Two of these steer a 9.3 kg plug-in battery down onto its contacts and keep it from shifting in flight. Each is fixed to the flat inner face of a frame rail, 40 mm high; take the rail's mid-height and the battery's centre line as zero. M3 threads wait in the rail's upper flange, 17 mm up and 30.5 mm either side. The battery has an upright bead 45.4 mm wide that comes within 3.8 mm of the rail; beside the bead its body stays 10 mm away. Over its lowest 20 mm the bead tapers, by 4 mm on each side and on the face toward the rail. Its shoulder comes to rest 23 mm up. Pads under the shoulder take its weight, so only sideways pushes reach this part, about 180 N at 2 g. The battery is changed many times a day, outdoors, in dust. 1,200 a year.

The bead has to run in a channel, so the part is a plate with two upright ribs. The plate is 3.5 mm thick, which leaves the bead 0.3 mm. The ribs stand 46 mm apart, so the bead also has 0.3 mm each side: close enough to find the contacts, loose enough for dust.

The ribs rise to 9 mm from the rail and stop 1 mm short of the battery's body. Their ends slope over 5 mm, so that a battery lowered too near one rail is pushed back toward the middle. Along the rail the ribs have no lead-in; there the bead's tapered foot finds the channel, with up to 4.3 mm to spare each way. The top edge is at 22 mm, just under the shoulder.

Glass-filled nylon stands the rubbing without scratching the battery case as bare metal would. The shape draws straight off its flat back, with drafted ribs and no slides, so the mould is simple. Two 3.4 mm holes take the screws.

CAD program (build123d, mm):

```python
"""Bay guide."""

from math import radians, tan
from build123d import *

CLEAR = {3: 3.4, 4: 4.5, 5: 5.5, 6: 6.2, 8: 8.2}  # holes for screws
DRAFT = 1
RAIL_H = 40
RAIL_FLANGE = 6
GUIDE_W, GUIDE_T, GUIDE_DEPTH, GUIDE_GAP, GUIDE_Z = 70, 3.5, 9, 46, (-19, 22)
GUIDE_SCREW_Y, FLANGE_Z = 30.5, RAIL_H / 2 - RAIL_FLANGE / 2
CUT = Mode.SUBTRACT
UP = (Align.CENTER, Align.CENTER, Align.MIN)


def rod(d, start, end, mode=Mode.ADD, draft=0):
    """A cylinder from start to end, which narrows on the way if it has draft."""
    way = Vector(end) - Vector(start)
    with Locations(Plane(start, z_dir=way).location):
        if draft:
            Cone(d / 2, d / 2 - way.length * tan(radians(draft)), way.length, align=UP, mode=mode)
        else:
            Cylinder(d / 2, way.length, align=UP, mode=mode)


heights = GUIDE_Z
screw_heights = [FLANGE_Z]

(low, high), middle = heights, sum(heights) / 2
with BuildPart() as guide:
    with BuildSketch(Plane.YZ):
        with Locations((0, middle)):
            RectangleRounded(GUIDE_W, high - low, 3)
    extrude(amount=-GUIDE_T, taper=DRAFT)
    for side in (1, -1):  # ribs with a lead-in
        for depth, thickness, lead_in in ((GUIDE_T, 3, 1), (GUIDE_DEPTH, 2.8, 6)):
            with BuildSketch(Plane.YZ.offset(-depth)):
                with Locations((side * (GUIDE_GAP + 3) / 2, middle)):
                    Rectangle(thickness, high - low - 2 * lead_in)
        loft(ruled=True)
        for z in screw_heights:
            rod(CLEAR[3], (0, side * GUIDE_SCREW_Y, z), (-GUIDE_T, side * GUIDE_SCREW_Y, z), CUT)

result = guide.part
```
